Body of an electric rod cylinder. Datum: rear face and axis, seen from the front.
- Rear: 40 mm square drive housing with a 30.96 mm spigot, 3 long. Two M4 screws enter 10 mm, top left and bottom right on a 31 mm square. A 2 mm dowel stands out 2 mm, 10.5 left and 16 up.
- Inside: piston with 26.9 mm guide rings and 5 mm keys left and right, reaching radius 15; it travels between 26 and 222 mm, and the ball nut behind it reaches back to 4 mm.
- Front: cap from 223 to 244 mm, flush: M30 x 1 for 10 mm, then a 30.96 mm pilot and a 35.92 mm head, 2 thick. Two 6.4 mm notches through the head, 14 apart, let the slot nuts pass; they must be in line with the slots when the cap is flush.
- Brackets: four M5 in front on a 32.5 mm square; underneath, two rows of sliding DIN 562 M3 nuts, 14 apart, entered from the front.
- A straight, round-shanked 2.5 mm key must pass from the front to the motor's screws, top right and bottom left on a 31 mm square, with their heads 34.5 mm behind the rear face.
- 280 N axial; an overrun into the front cap brings about 5 kN. 4,000 a year.

Nearly everything here runs the full length, so I extrude the section in 6063-T6 and saw it to 244 mm. The 27 mm bore gives the rings 0.1 mm of play, which extruding alone won't hold, so bore and keyways are sized afterwards. The keyways are 5.15 mm wide and reach radius 15.2, with about 4.6 mm of wall behind them.

A 40 mm outside matches the drive housing and leaves thick corners for the threads, with 1.25 mm of metal outside each M5. At 70 N a screw that is enough: 10 mm of M5 thread has about 100 mm2 in shear, which holds 12 kN at 120 MPa. An overrun pushes the barrel forward, against a bracket in front, so it does not pull on these screws. Its 5 kN goes through the cap's M30 x 1 thread: 9 mm of it, less the gaps at the keyways, has at least 400 mm2 in shear, which holds 30 kN even at 75 MPa. Brackets on the M3 nuts alone hold by friction and would slip, so where an overrun can happen the barrel needs one in front. The 4.2 mm cores of two M5 threads run on to the rear as channels for the key. They lie 1.06 mm outside the screws, and the key has 0.85 mm of play to each side, so it has to lean by about 0.4° to find them. That takes nearly all the play; any error in the extrusion the key must take up by bending.

The T-slots have a 3.4 mm mouth and a 5.8 by 2.4 mm room for the 5.5 by 1.8 mm nuts. They are open at the front, where the nuts slide in through the notches in the cap's head. Both ends are bored for the spigot and the cap. The M30 x 1 thread has to start at a set angle to the slots, so that the cap comes flush with its notches in line; the 0.1 mm of room under its head leaves 36° of turn for that.

The model, in CadQuery:

```python
"""Barrel."""

import math
import cadquery as cq

LEAD_IN = 0.5  # chamfer at the mouths of both seats
EDGE = 0.3  # radius on the T-slots' corners, chamfer on the dowel hole
DRILL_POINT = 140
PITCH = {2: 0.4, 2.5: 0.45, 3: 0.5, 4: 0.7, 5: 0.8, 6: 1, 8: 1.25}  # ISO 261 coarse
TAP_DRILL = {2: 1.6, 2.5: 2.05, 3: 2.5, 4: 3.3, 5: 4.2, 6: 5}
NEMA_SQUARE = 31
PROFILE, PROFILE_R = 40, 2
LOBE_EDGE, VALLEY_X, VALLEY_DEPTH, CROWN_DROP, VALLEY_R = 9.3, 8.8, 1.2, 0.1, 0.4
SLOT_SPAN, SLOT_MOUTH, SLOT_LIP, SLOT_ROOM = 14, 3.4, 1.4, (5.8, 2.4)  # T-slots under the barrel, for M3 square nuts to DIN 562 (5.5 x 1.8)
ENTRY_H = 5
ENTRY_R = 1.5
BARREL_L = 244
MOUNT_SQUARE, MOUNT_SCREW, MOUNT_THREAD_L = 32.5, 5, 10
BORE_D, KEYWAY_W, KEYWAY_TO = 27, 5.15, 15.2  # bore and keyways are sized to H9 after extruding
SEAT_D, SPIGOT_H = 31, 3  # seats in both ends of the barrel
BARREL_SCREW = 4
BARREL_THREAD_L = 12
DOWEL_AT = (-10.5, 16)
DOWEL_DEPTH = 4.5
DOWEL_SLIP = 2.1
RELIEF_W = 2
CAP_HEAD_D = 36
CAP_L = 21
CAP_HEAD_L = 2
CAP_GAP = 0.1
CAP_THREAD_D = 30
CAP_PITCH = 1
CAP_THREAD_L = 10
CAP_CORE_D = 29
BORE_LEAD_IN = KEYWAY_TO - BORE_D / 2
CAP_RECESS = CAP_HEAD_L + CAP_GAP
CAP_SEAT_DEPTH = CAP_L - CAP_THREAD_L - RELIEF_W + LEAD_IN
CAP_TAP_DEPTH = CAP_L + 1.5 * CAP_PITCH
CAP_CORE_DEPTH = CAP_TAP_DEPTH + 1.5 * CAP_PITCH


def grid(width, height):
    return [(sx * width / 2, sy * height / 2) for sx, sy in ((1, 1), (-1, 1), (-1, -1), (1, -1))]


NEMA_HOLES = grid(NEMA_SQUARE, NEMA_SQUARE)
BARREL_SCREW_HOLES = NEMA_HOLES[1::2]
MOUNT_HOLES = grid(MOUNT_SQUARE, MOUNT_SQUARE)
KEY_CHANNELS = MOUNT_HOLES[0::2]
SLOT_XS = (-SLOT_SPAN / 2, SLOT_SPAN / 2)


def revolved(points):
    """A closed (radius, z) outline, revolved about z."""
    return cq.Workplane("XZ").polyline(points).close().revolve(360, (0, 0, 0), (0, 1, 0))


def drill_tip(d):
    return d / 2 / math.tan(math.radians(DRILL_POINT / 2))


def pilot_depth(size, thread_l):
    return thread_l + 3 * PITCH[size]


def blind_hole(d, depth, mouth):
    """A drilled hole from z = 0 upward, with the (radius, z) outline of its mouth."""
    return revolved([(0, 0), *mouth, (d / 2, depth), (0, depth + drill_tip(d))])


def tapped_hole(size, thread_l):
    d = TAP_DRILL[size]
    return blind_hole(d, pilot_depth(size, thread_l), [(size / 2, 0), (size / 2, thread_l), (d / 2, thread_l)])


def profile():
    """The outside of the barrel; the underside is flat."""
    half = PROFILE / 2
    relief = (
        cq.Workplane("XY")
        .moveTo(-VALLEY_X, half - VALLEY_DEPTH)
        .lineTo(-LOBE_EDGE, half)
        .lineTo(-LOBE_EDGE, half + 1)
        .lineTo(LOBE_EDGE, half + 1)
        .lineTo(LOBE_EDGE, half)
        .lineTo(VALLEY_X, half - VALLEY_DEPTH)
        .threePointArc((0, half - CROWN_DROP), (-VALLEY_X, half - VALLEY_DEPTH))
        .close()
        .extrude(BARREL_L)
    )
    body = cq.Workplane("XY").rect(PROFILE, PROFILE).extrude(BARREL_L).edges("|Z").fillet(PROFILE_R)
    for turn in (-90, 0, 90):
        body = body.cut(relief.rotate((0, 0, 0), (0, 0, 1), turn))
    return (
        body.edges("|Z")
        .filter(lambda e: min(abs(e.Center().x), abs(e.Center().y)) < LOBE_EDGE + 0.1)
        .fillet(VALLEY_R)
    )


def guide():
    """The bore and its two keyways."""
    keyways = cq.Workplane("XY").rect(2 * KEYWAY_TO, KEYWAY_W).extrude(BARREL_L).edges("|Z").fillet(VALLEY_R)
    return cq.Workplane("XY").circle(BORE_D / 2).extrude(BARREL_L).union(keyways)


def bored(points):
    """The room inside a bore's (radius, z) outline."""
    return revolved([(0, points[0][1]), *points, (0, points[-1][1])])


slot_mouths = (
    cq.Workplane("XY")
    .pushPoints([(x, -PROFILE / 2) for x in SLOT_XS])
    .rect(SLOT_MOUTH, 2 * SLOT_LIP)
    .extrude(BARREL_L)
)
slot_rooms = (
    cq.Workplane("XY")
    .pushPoints([(x, -PROFILE / 2 + SLOT_LIP + SLOT_ROOM[1] / 2) for x in SLOT_XS])
    .rect(*SLOT_ROOM)
    .extrude(BARREL_L)
)
barrel = (
    profile()
    .cut(slot_mouths)
    .cut(slot_rooms)
    .edges("|Z")
    .filter(lambda e: e.Center().y < -BORE_D / 2 and abs(e.Center().x) < SLOT_SPAN)
    .fillet(EDGE)
    .cut(guide())
)

# the cores of two mounting threads run through; a long key reaches the motor's screws along them
barrel = barrel.cut(
    cq.Workplane("XY").pushPoints(KEY_CHANNELS).circle(TAP_DRILL[MOUNT_SCREW] / 2).extrude(BARREL_L)
)

seat, head, thread, core = SEAT_D / 2, CAP_HEAD_D / 2, CAP_THREAD_D / 2, CAP_CORE_D / 2
barrel = barrel.cut(
    bored([(seat + LEAD_IN, 0), (seat, LEAD_IN), (seat, SPIGOT_H + LEAD_IN), (BORE_D / 2 + BORE_LEAD_IN, SPIGOT_H + LEAD_IN),
           (BORE_D / 2 - 1, SPIGOT_H + LEAD_IN + BORE_LEAD_IN + 1)])
)
steps = [(head, 0), (head, CAP_RECESS), (seat + LEAD_IN, CAP_RECESS), (seat, CAP_RECESS + LEAD_IN), (seat, CAP_SEAT_DEPTH), (thread, CAP_SEAT_DEPTH),
         (thread, CAP_TAP_DEPTH), (core, CAP_TAP_DEPTH), (core, CAP_CORE_DEPTH)]
barrel = barrel.cut(bored([(r, BARREL_L - depth) for r, depth in steps]))

# The mouths of the mounting slots in the barrel's front face.
front = cq.Workplane("XY", origin=(0, 0, BARREL_L))
slot_entries = (
    front.pushPoints([(x, (SLOT_LIP + ENTRY_H - PROFILE) / 2) for x in SLOT_XS])
    .rect(SLOT_ROOM[0], ENTRY_H - SLOT_LIP)
    .extrude(-CAP_RECESS)
    .edges("|Z")
    .fillet(ENTRY_R)
)
barrel = barrel.cut(slot_entries)

barrel = (
    barrel.copyWorkplane(cq.Workplane("XY", origin=(0, 0, BARREL_L)))
    .pushPoints(MOUNT_HOLES)
    .cboreHole(TAP_DRILL[MOUNT_SCREW], MOUNT_SCREW, MOUNT_THREAD_L, pilot_depth(MOUNT_SCREW, MOUNT_THREAD_L))
)
for x, y in BARREL_SCREW_HOLES:
    barrel = barrel.cut(tapped_hole(BARREL_SCREW, BARREL_THREAD_L).translate((x, y, 0)))
dowel_hole = blind_hole(DOWEL_SLIP, DOWEL_DEPTH, [(DOWEL_SLIP / 2 + EDGE, 0), (DOWEL_SLIP / 2, EDGE)])
barrel = barrel.cut(dowel_hole.translate((*DOWEL_AT, 0)))

result = barrel
```
